- Fills the space between a 12/20 kV cable core and the leg of a connector, so that no air is left under voltage. Impulse along its faces: 125 kV. Partial discharge: under 10 pC.
- Datum: z = 0 at the foot of the leg, z up along the cable.
- Core: Ø30.5 over its insulation.
- Leg bore: Ø52.5 at z = 8, narrowing evenly to Ø51 at z = 158. The bore is live above z = 81.
- Conductive stress cone, finished first and joined to this part for life: flange top at z = 8, horn Ø46 up to z = 55. Its inner face leaves the core at z = 32.
- A live cable lug, Ø28, begins at z = 98.
- Greased and pushed in by hand; sealed against flooding.
- 30,000 pieces a year.

Any gap beside the stress cone would discharge, so this sleeve is not a separate push fit. Insulating EPDM is moulded straight over the cone on a mandrel and bonds to it. Under the horn its edge opens at 31°, to 0.9 mm thick within 1.5 mm, and does not run out in a long feather, so the rubber fills it.

The bore is 27 mm, 3.5 under the core. The outside tapers from 54.5 to 53.5 mm and is about 2 mm over the leg's bore as moulded. The core swells it by another 1.8 mm or so, which squeezes air and water out of both faces.

The sleeve ends at z = 96, 2 mm short of the lug. That gives 64 mm of insulating face along the core, from z = 32, and 73 mm outside, from z = 8 to the live part of the bore. The top face lies in the live zone and carries no field, so the mould is fed there.

The part in CadQuery (millimetres):

```python
"""Adapter sleeve."""

import cadquery as cq

RECESS = 8  # the foot takes the adapter's flange, and earths it
ADAPTER_L, ADAPTER_FOOT_D, ADAPTER_TOP_D = 96, 54.5, 53.5
SCREEN_LAP, CORE_BORE, CORE_LAP = 20, 27, 12
FLARE_D, FLARE_KNEE, FLARE_TOP = 46, 43, 55
LIP_T, LIP_L = 0.9, 1.5  # the sleeve ends under the horn in a lip that fills
FLARE_ROOT = SCREEN_LAP + CORE_LAP


def outline(points):
    """A sketch through (u, v) points; a third number rounds that corner."""
    corners = [p[:2] for p in points]
    sketch = cq.Sketch().polygon(corners + corners[:1])
    for u, v, radius in (p for p in points if len(p) == 3):
        sketch = sketch.vertices(cq.selectors.NearestToPointSelector((u, v, 0))).fillet(radius).reset()
    return sketch


bore, flare = CORE_BORE / 2, FLARE_D / 2
profile = outline([
    (flare, RECESS, 1),
    (ADAPTER_FOOT_D / 2, RECESS),
    (ADAPTER_TOP_D / 2, ADAPTER_L, 3),
    (bore, ADAPTER_L),
    (bore, FLARE_ROOT),
    (bore + LIP_T, FLARE_ROOT + LIP_L),
    (bore + 2.5, FLARE_KNEE, 25),
    (flare, FLARE_TOP, 1.5),
])

result = cq.Workplane("XZ").placeSketch(profile).revolve(360, (0, 0, 0), (0, 1, 0))
```
